Heat from a drone's speed controller has to cross to the metal heat sink below it, while the board stays electrically insulated from the metal. The board is 47 mm across and is drawn down by two M2 screws at (0, ±18.7) mm from its centre. Solder joints stand out under it and must neither be pressed nor touch the metal. They need round spaces, 4.6 mm wide at (-17, ±7), (17.5, 0), (17.5, ±6) and (-15, -13.5), and 3 mm wide at (-15.5, ±2.5); the heat sink has pockets of the same widths there, 1.2 mm deep. A 6.2 mm lamp hole lies at (-20, 0). The joint gets warm, shakes with the motor and must come apart for repair. Make 150 a year.

A soft sheet fills the unevenness of the board, insulates it and peels off again, so I choose heat-conducting filled silicone rather than paste or adhesive. It is 0.5 mm thick: the heat sink's pockets take the ends of the joints, so a thicker sheet would only lengthen the heat's way. It is laser cut flat, with no tool to pay for.

The outline follows the board's 47 mm. The lamp, the two supply joints and the two joints with 3 mm spaces lie close together near one edge. One notch, 19 mm wide and open to the edge, frees them all; separate holes would leave slivers of silicone that tear. The four other joints get 4.6 mm holes, and the screws get 2.4 mm holes. Nearly 1,500 mm² stays in contact.

The part in FreeCAD (millimetres):

```python
"""Thermal pad."""

import math
import FreeCAD as App
import Part
from FreeCAD import Vector

MOUNT_SCREW_R = 26.5
ESC_D = 47
THERMAL_T = 0.5
MOUNT_HOLES = [(MOUNT_SCREW_R * math.cos(math.radians(a)), MOUNT_SCREW_R * math.sin(math.radians(a))) for a in range(45, 360, 90)]
ESC_HOLES = [(0, s * MOUNT_HOLES[0][1]) for s in (-1, 1)]
ESC_SUPPLY, ESC_SIGNAL = [(-17, 7), (-17, -7)], (-15, -13.5)  # plated holes
PHASES = [(17.5, y) for y in (-6, 0, 6)]
ESC_LEADS = ESC_SUPPLY + PHASES
CAN_X = -15.5
CAN_PITCH = 5
CAN_HOLES = [(CAN_X, s * CAN_PITCH / 2) for s in (-1, 1)]
JOINT_ROOMS = {4.6: [*ESC_LEADS, ESC_SIGNAL], 3: CAN_HOLES}

p = Part.makeCylinder(ESC_D / 2, THERMAL_T)
cuts = [Part.makeCylinder(1.2, THERMAL_T, Vector(x, y, 0)) for x, y in ESC_HOLES]

room = Part.makeBox(15, 19, THERMAL_T, Vector(CAN_X + 2 - 15, -19 / 2, 0))  # lamp, capacitor and supply leads
cuts.append(room.makeFillet(2, [e for e in room.Edges if e.BoundBox.ZLength > THERMAL_T / 2]))

for x, y in [*PHASES, ESC_SIGNAL]:
    cuts.append(Part.makeCylinder(max(JOINT_ROOMS) / 2, THERMAL_T, Vector(x, y, 0)))

result = p.cut(cuts)
Part.show(result)
```
